Three doors of a generator canopy, two hinged at the left and one at the right, need a sound-absorbing layer on the inside to help the set reach 70 dB(A) at 7 m; that is 1,200 a year. From the leaf's hinge-side edge and mid-height, the frame's sponge seal leaves a field from 15 to 477 mm across and 406 mm up and down, in which hinge nuts reach 56 mm in at 310 mm above and below the middle, and the latch with its nuts starts at 379 mm and reaches 58 mm above and below. At the foot a 30 mm wide eye is centred at 176 mm, 395 mm below the middle, and the wind hook that drops into it passes 20 mm from the leaf's inner face.

The lining should cover as much of the leaf as the seal and fittings allow. It is a flat foam sheet, laser-cut and glued to the leaf, so no tool is needed.

At 452 x 802 mm it stays 5 mm inside the seal all round; foam caught under the seal would hold the door off it. The thickness is 20 mm because the wind hook passes at that distance, and 25 mm foam would be in its way.

Cut-outs free the fittings: two of 46 x 40 mm at the hinge nuts, one of 106 x 134 mm at the latch, and a 36 mm wide notch for the hook's eye. The eye is only at the foot, but the notch is cut at both ends. This makes the sheet the same either way up, so one piece fits doors hinged at the left or the right.

The model, in OpenSCAD:

```openscad
// Door lining. The origin lies 4 mm outside the leaf's hinge-side edge, at mid-height,
// on the leaf's outer face; x runs toward the latch and z outward.

$fn = 96;

SHEET = 1.9;
DOOR_FOAM = 20;
DECK = 300;
EAVES = 1150;
WALL_H = EAVES - DECK;
DOOR_W = 500;
JAMB = 20;
HINGE_PITCH = 620;
LATCH_IN = 80;
LATCH_H = 120;
HOOK_EYE_X = 180;
HOOK_BRACKET_H = 30;
HOOK_EYE_W = 30;
latch_y = 0;

module oblong(w, h, r) {
    offset(r = r) square([w - 2 * r, h - 2 * r], center = true);
}

translate([0, 0, -SHEET - DOOR_FOAM])
linear_extrude(DOOR_FOAM)
difference() {
    translate([DOOR_W / 2, 0])
        square([DOOR_W - 2 * JAMB - 8, WALL_H - 2 * JAMB - 8], center = true);

    for (side = [-1, 1]) {
        translate([0, side * HINGE_PITCH / 2])
            oblong(140, 40, 10);
        translate([HOOK_EYE_X, side * WALL_H / 2])
            oblong(HOOK_EYE_W + 6, 2 * HOOK_BRACKET_H + 4, 3);
    }

    translate([DOOR_W, latch_y])
        oblong(2 * LATCH_IN + 100, LATCH_H + 14, 10);
}
```
